- Fixed rack along which two arms of a laboratory robot drive themselves, each with its own pinion.
- Pinions: module 1.5, 20 teeth, 20° pressure angle, vertical axis 15 mm in front of the rack's pitch line. Backlash is to be about 0.1 mm, and the pinions' teeth are cut 0.05 mm thin to give half of it.
- Travel: pinion axes reach 610 mm either side of the rack's middle.
- Seat: a flat milled face on an aluminium beam, with a shoulder 14.4 mm behind the pitch line. The beam takes M4 screws from above.
- Heights above the seat: pinion teeth from 12 to 26 mm. The arms' feet pass over at 28 mm, and nothing may reach them.
- Load: up to 127 N along the rack from each pinion, reversing all day.
- Dry indoor air, 10 to 30 °C.
- Quantity: 300 a year.

Two pinions run on the same teeth all day, so the rack is steel: 42CrMo4 bar, 15.9 x 22.2 mm, with the teeth milled. It is used as supplied, because hardening would bow a bar 1,280 mm long.

The pinions need 610 mm each way from the middle. The teeth reach 631 mm, so no pinion comes to the last gap.

At 22.2 mm high, the rack meets 10.2 mm of the pinion's width. One tooth then carries 127 / (10.2 x 1.5 x 0.48) = 17 MPa in bending, with 0.48 as the form factor.

Seven M4 screws at 200 mm pitch hold it down, 8 mm behind the pitch line. There their heads miss the pinion's tips by 3 mm. They stand 4 mm above the rack, which leaves 1.8 mm under the passing arms. The plain back face lies against the beam's shoulder and sets the mesh over the whole length.

The part in FreeCAD (millimetres):

```python
"""X rack."""

import math
import FreeCAD as App
import Part
from FreeCAD import Vector

CLEARANCE = {3: 3.4, 4: 4.5, 5: 5.5, 6: 6.6, 8: 9}


def row(pitch, count):
    return [pitch * (k - (count - 1) / 2) for k in range(count)]


X_MODULE = 1.5
RACK_L = 1280
RACK = (15.875, 22.225)
BACKLASH = 0.1
RACK_SCREW_D = 4
RACK_SCREW_L = 30
RACK_SCREW_SEATS = [Vector(x, 8, RACK[1]) for x in row(200, 7)]


def rack_gaps(module, first, last):
    """Tooth gaps about a pitch line on x, open to -y; gap 0 is at the origin."""
    def half(depth):
        return (math.pi * module + BACKLASH) / 4 - depth * math.tan(math.radians(20))

    flanks = [
        Vector(k * math.pi * module + side * half(depth * module), depth * module, 0)
        for k in range(first, last + 1)
        for side, depth in ((-1, -1.1), (-1, 1.25), (1, 1.25), (1, -1.1))
    ]
    start = Vector(flanks[0].x, -2 * module, 0)
    end = Vector(flanks[-1].x, -2 * module, 0)
    return Part.Face(Part.makePolygon([start, end] + flanks[::-1] + [start]))


RACK_GAPS = int(RACK_L / 2 / math.pi / X_MODULE) - 1

rack = Part.makeBox(RACK_L, RACK[0], RACK[1], Vector(-RACK_L / 2, -X_MODULE, 0))
rack = rack.cut(rack_gaps(X_MODULE, -RACK_GAPS, RACK_GAPS).extrude(Vector(0, 0, RACK[1])))
holes = [
    Part.makeCylinder(CLEARANCE[RACK_SCREW_D] / 2, RACK_SCREW_L + 1, seat - Vector(0, 0, RACK_SCREW_L))
    for seat in RACK_SCREW_SEATS
]
rack = rack.cut(holes)

result = rack
Part.show(result)
```
